- Joins a welding torch's bracket to the tilting plate of its crash sensor. Datum: the floor of the bracket's bore; back is toward the robot.
- Bracket: 20 mm bore, 19 mm deep, pinched round the shaft. An M12 screw comes through its floor at 40 N m. A 3.1 mm slit in the bore can take a key; its open side lies a quarter turn anticlockwise from the tilting plate's pin, seen from the back.
- Tilting plate: 35.03 mm bore, from 65.3 to 72.2 mm back, clocked by a 4 mm radial pin at 68.8 mm that reaches in to a radius of 15.7 mm.
- An M35 x 1 nut behind the plate, its thread reaching back to 80.3 mm, clamps it.
- The housing's opening, 34 mm across from 44 to 55 mm back and 39 mm across from 58 to 63.5 mm, must clear the shaft at 8° of tilt about a point at 63 mm, which a crash also pushes up to 5 mm back.
- A rubber boot grips the shaft from 29 to 32 mm.
- Crash: 85 N sideways, 407 mm ahead of the datum, or 450 N backward, 35 mm off the axis.
- 400 a year.

All the crash load crosses the 20 mm stub. At the bracket's face the moment is 85 N x 0.426 m = 36 N m. On a 20 mm section with a 10.25 mm bore that is 50 MPa. Heat-treated 42CrMo4 leaves a wide margin for harder knocks, and stands the M12 screw's pull of about 17 kN.

It is turned from bar. The M12 thread is 17 mm deep and draws the stub's end onto the bore's floor. The shoulder behind the stub stays 0.3 mm clear of the bracket, so the two can't fight over the seat. A 3 mm key lies in a milled keyway.

The neck is 23 mm, which clears the housing at full tilt, with a shallow groove for the boot. A 4 mm radius leads into a 38 mm collar, and the plate is clamped against that. The pin's slot is 1 mm longer than the pin is wide, so the nut can pull the plate fully home.

The part in build123d (millimetres):

```python
"""Output shaft. Z runs back along its axis; the brief's datum, where the stub's end sits, is at z = -56."""

import math
from typing import NamedTuple
from build123d import *

class Thread(NamedTuple):
    """A thread on the axis of a turned piece."""

    male: bool
    d: float
    pitch: float
    start: float
    end: float


class Turned(NamedTuple):
    """The outline of a turned piece: corners (diameter, z) with z rising. A third item breaks the corner: C(chamfer) or R(radius)."""

    outside: list
    inside: list = ()
    threads: list = ()


def C(size):
    return "chamfer", size


def R(size):
    return "radius", size


def polar(radius, angle):
    return radius * math.cos(math.radians(angle)), radius * math.sin(math.radians(angle))


SLIP = 0.05  # play of a pilot or a slide, on the diameter
KNUCKLE_END = 127
STUB_D = 20
STUB_L = 19
DATUM_A = 164
PIVOT_Z = 7
TILT_PLATE_Z = 9.3
HUB_END = 16.2
PLATE_THREAD = (35, 1)
PLATE_COLLAR_D = 38
PLATE_THREAD_END = 24
PLATE_PIN_D = 4
PLATE_PIN_Z = 12.8
PLATE_PIN_R = 15.7
DOG_ANGLE = 270


def plate_seat(datum=0):
    """The shaft's back end: collar, seat for the tilting plate, and thread for the M35 nut."""
    major = PLATE_THREAD[0]
    corners = [(PLATE_COLLAR_D, PIVOT_Z, C(0.5)), (PLATE_COLLAR_D, TILT_PLATE_Z), (major - SLIP, TILT_PLATE_Z), (major - SLIP, HUB_END - 0.5), (major - 1.4, HUB_END - 0.5),
               (major - 1.4, HUB_END + 1.5), (major, HUB_END + 1.5), (major, PLATE_THREAD_END, C(0.7))]
    return [(d, z + datum, *edge) for d, z, *edge in corners], Thread(True, *PLATE_THREAD, datum + HUB_END + 1.5, datum + PLATE_THREAD_END)


CLOCK_A = 360 - DOG_ANGLE  # 90 degrees; the keyway lies at 180 less this, counted from the pin's slot
STUB_Z = KNUCKLE_END - STUB_L - DATUM_A
NECK_D = 23
BOOT_A_Z = -27
STUB_END = STUB_Z + STUB_L + 0.3  # the narrow shoulder stays clear of the bracket
STUB_KEY, STUB_KEY_Z, STUB_KEY_DEPTH = (14, 3), -46.5, 1.8
SHAFT_SEAT, SHAFT_THREAD = plate_seat()
OUTPUT_SHAFT = Turned(
    outside=[(STUB_D - 0.02, STUB_Z, C(0.8)), (STUB_D - 0.02, STUB_END), (NECK_D, STUB_END, C(0.2)), (NECK_D, BOOT_A_Z), (21, BOOT_A_Z),
             (21, BOOT_A_Z + 3), (NECK_D, BOOT_A_Z + 3), (NECK_D, PIVOT_Z, R(4)), *SHAFT_SEAT],
    inside=[(12, STUB_Z), (12, STUB_Z + 17), (10.25, STUB_Z + 17), (10.25, PLATE_PIN_Z), (24, PLATE_PIN_Z), (24, PLATE_THREAD_END, C(0.5))],
    threads=[Thread(False, 12, 1.75, STUB_Z, STUB_Z + 17), SHAFT_THREAD])


def section(outline):
    """Half of a turned piece's section, to be revolved about Z."""
    bore = outline.inside or [(0, outline.outside[0][1])]
    if bore[-1][0] == 0:
        bore = [*bore, (0, outline.outside[-1][1])]
    corners = [*outline.outside, *reversed(bore)]
    with BuildSketch(Plane.XZ) as half:
        with BuildLine():
            Polyline([(corner[0] / 2, corner[1]) for corner in corners], close=True)
        make_face()
        for d, z, (kind, size) in (corner for corner in corners if len(corner) == 3):
            vertex = half.vertices().sort_by_distance((d / 2, z))[0]
            chamfer(vertex, size) if kind == "chamfer" else fillet(vertex, size)
    return half.sketch


def slot(angle, radius, start, end, width, y=0):
    """A round-ended slot along the axis, from start to end over all."""
    with BuildSketch(Plane((*polar(radius, angle), 0) + Vector(0, y, 0), x_dir=(0, 0, 1), z_dir=(*polar(1, angle), 0))) as shape:
        with Locations(((start + end) / 2, 0)):
            SlotOverall(end - start, width)
    return shape.sketch


def stub_keyway():
    length, width = STUB_KEY
    return slot(180 - CLOCK_A, STUB_D / 2 - STUB_KEY_DEPTH, STUB_KEY_Z - length / 2, STUB_KEY_Z + length / 2, width)


def plate_pin_slot(datum=0):
    """For the tilting plate's pin; it is long, so that the M35 nut can draw the plate home."""
    z = datum + PLATE_PIN_Z
    return slot(0, PLATE_PIN_R - 1, z - PLATE_PIN_D / 2 - 0.5, z + PLATE_PIN_D / 2 + 0.5, PLATE_PIN_D)


with BuildPart() as shaft:
    revolve(section(OUTPUT_SHAFT), Axis.Z)
    extrude(stub_keyway(), 5, mode=Mode.SUBTRACT)
    extrude(plate_pin_slot(), 5, mode=Mode.SUBTRACT)

result = shaft.part
```
